A four-pole, 50 Hz induction motor needs a conductor in its rotor that closes the current path through every slot and round both ends, gives 1,500 W at about 1,400 rpm in either sense, and stirs the air in a sealed shell. The steel core is 110 mm long, ground to 79.4 mm across after this part is in it, with 28 closed slots that twist 10 degrees end to end, each tapering from a 2.2 mm radius centred 36.7 mm from the axis to 0.9 mm at 25.2 mm. From the core's front face, fixed bearing bosses stand 15.3 mm ahead and 126 mm behind, a 36 mm shaft collar lies at 110 to 116 mm, and the finished rotor slides in through an 80 mm bore; the works builds 50,000 motors a year, with one in each.

At 1,400 rpm against a field at 1,500, the slip is 6.7%, and 1,500 W x 100 / 1,400 = 107 W turns to heat in this part. It therefore has to be pure aluminium 1350. Common die-casting alloy conducts less than half as well, so the slip would more than double and the speed would fall below 1,300 rpm.

I die cast it straight into the core, because a straight bar cannot enter slots that twist.

With four poles and 28 bars, a ring carries 1 / (2 sin 12.9°) = 2.2 times a bar's current. Rings 8 mm long have about 144 mm² of section against 45 mm² in a bar, or 3.2 times, so they are not the bottleneck. Their outside, 78.4 mm, lies 0.5 mm below the ground core, so the wheel cuts only steel. Their 41 mm bore clears the collar by 2.5 mm.

Seven vanes on each ring stir the air. At 5 mm high they stop 2.3 mm short of the front boss. Rings and vanes are drafted to leave the die.

CAD program (FreeCAD, mm):

```python
"""Cage."""

from math import sqrt, tan, radians
import FreeCAD as App
import Part
from FreeCAD import Vector

CORE_L = 110
BARS, SKEW, BAR_OUT, BAR_IN = 28, 10, (36.7, 2.2), (25.2, 0.9)  # place and radius of a bar's two rounds
RING_IN, RING_OUT, RING_L, VANES, VANE_L, VANE_T = 20.5, 39.2, 8, 7, 5, 3

ORIGIN, Z = Vector(0, 0, 0), Vector(0, 0, 1)


def rotor_bars():
    """The skewed bars, which fill the rotor's slots."""
    (outer, r1), (inner, r2) = BAR_OUT, BAR_IN
    lean = (r1 - r2) / (outer - inner)
    wide, narrow = [(x - r * lean, r * sqrt(1 - lean**2)) for x, r in (BAR_OUT, BAR_IN)]
    a, b = Vector(*narrow, 0), Vector(*wide, 0)
    c, d = Vector(wide[0], -wide[1], 0), Vector(narrow[0], -narrow[1], 0)
    section = Part.Wire([
        Part.LineSegment(a, b).toShape(),
        Part.Arc(b, Vector(outer + r1, 0, 0), c).toShape(),
        Part.LineSegment(c, d).toShape(),
        Part.Arc(d, Vector(inner - r2, 0, 0), a).toShape(),
    ])
    steps = 5  # sections every 2 degrees keep the loft on the helix
    sections = [
        section.rotated(ORIGIN, Z, SKEW * i / steps).translated(Vector(0, 0, CORE_L * i / steps))
        for i in range(steps + 1)
    ]
    bar = Part.makeLoft(sections, True)
    return [bar.rotated(ORIGIN, Z, 360 / BARS * i) for i in range(BARS)]


def vane():
    """A drafted vane with round ends, lying along x on z = 0."""
    r = (VANE_T + 1) / 2
    top = r - VANE_L * tan(radians(3))
    x = (RING_OUT - RING_IN - 4) / 2 - r  # centre of the round ends
    profile = Part.makePolygon([
        Vector(-x, -r, 0), Vector(-x, r, 0), Vector(-x, top, VANE_L), Vector(-x, -top, VANE_L), Vector(-x, -r, 0),
    ])
    middle = Part.Face(profile).extrude(Vector(2 * x, 0, 0))
    half = Part.makeCone(r, top, VANE_L, ORIGIN, Z, 180)
    right = half.rotated(ORIGIN, Z, -90).translated(Vector(x, 0, 0))
    left = half.rotated(ORIGIN, Z, 90).translated(Vector(-x, 0, 0))
    return middle.multiFuse([right, left]).removeSplitter()


def cage_end():
    """One end ring with its vanes, standing on z = 0."""
    ring = Part.makeCone(RING_OUT, RING_OUT - 0.6, RING_L).cut(Part.makeCone(RING_IN, RING_IN + 0.8, RING_L))
    ring = ring.makeFillet(1, [e for e in ring.Edges if abs(e.CenterOfMass.z - RING_L) < 1e-4])
    blade = vane().translated(Vector((RING_IN + RING_OUT) / 2, 0, RING_L))
    return ring.multiFuse([blade.rotated(ORIGIN, Z, 360 / VANES * i) for i in range(VANES)])


end = cage_end()
cage = end.mirror(ORIGIN, Z).multiFuse([*rotor_bars(), end.translated(Vector(0, 0, CORE_L))])

result = cage
Part.show(result)
```
